A lamp on a small boat's foredeck has a 2.8 mm lead that enters the hull through a cable gland. Nobody can reach the underside once the hull is closed, so this piece must let the gland be renewed from above. Datum: the deck's top face, on the gland's axis.
- Deck: aluminium, 2 mm thick, with a 12.2 mm hole; the piece becomes part of the welded, powder-coated hull.
- Gland: M8 x 1.25, thread 7 mm long, on a sealing ring of 8 x 11 mm that needs a flat seat level with the deck.
- From below, an aluminium tube of 8 mm outside and 6 mm inside diameter stands on the same axis and guides the lead.
- No water may pass when the deck is awash.
- Make 200 a year.

With no access from below a nut is useless, so the boss itself holds the gland's thread. It is turned from 6061-T6 bar, which machines cleanly and welds to the deck.

A spigot of 12 mm fills the deck's hole and ends flush with its top. That gives the 11 mm sealing ring one unbroken metal seat instead of a joint between two parts. Below it the body is 18 mm across, so a shoulder bears on the deck's underside and can be welded all round.

The M8 thread runs 9 mm deep, so the 7 mm gland seats on its ring before it bottoms. It is tapped after welding, as heat would distort a finished thread. From below, a socket of 8.1 x 5 mm takes the tube. The 2 mm left between socket and thread, at the 6.8 mm core size, is the ledge that the tube stands on. Those three lengths make the total of 16 mm.

The model, in CadQuery:

```python
"""Gland boss. Its spigot lies flush in the deck and is tapped M8 for the lamp's gland, which so needs no nut; the conduit stands in its socket"""

import cadquery as cq

PLATE = 2  # the deck's thickness
SMALL_GLAND = (8, 1.25, 7, 12, 15, 12, 3)
GLAND_BOSS, GLAND_SPIGOT, GLAND_BOSS_THREAD, GLAND_BOSS_CORE = (18, 14), 12, 9, 6.8  # the lamp's gland screws into it from the deck
CONDUIT_SOCKET = (8.1, 5)

d, height = GLAND_BOSS
result = (
    cq.Workplane("XY")
    .circle(GLAND_SPIGOT / 2)
    .extrude(-PLATE)
    .faces("<Z")
    .workplane()
    .circle(d / 2)
    .extrude(height)
    .faces(">Z")
    .workplane()
    .hole(GLAND_BOSS_CORE)
    .faces(">Z")
    .workplane()
    .hole(SMALL_GLAND[0], GLAND_BOSS_THREAD)
    .faces("<Z")
    .workplane()
    .hole(*CONDUIT_SOCKET)
)
```
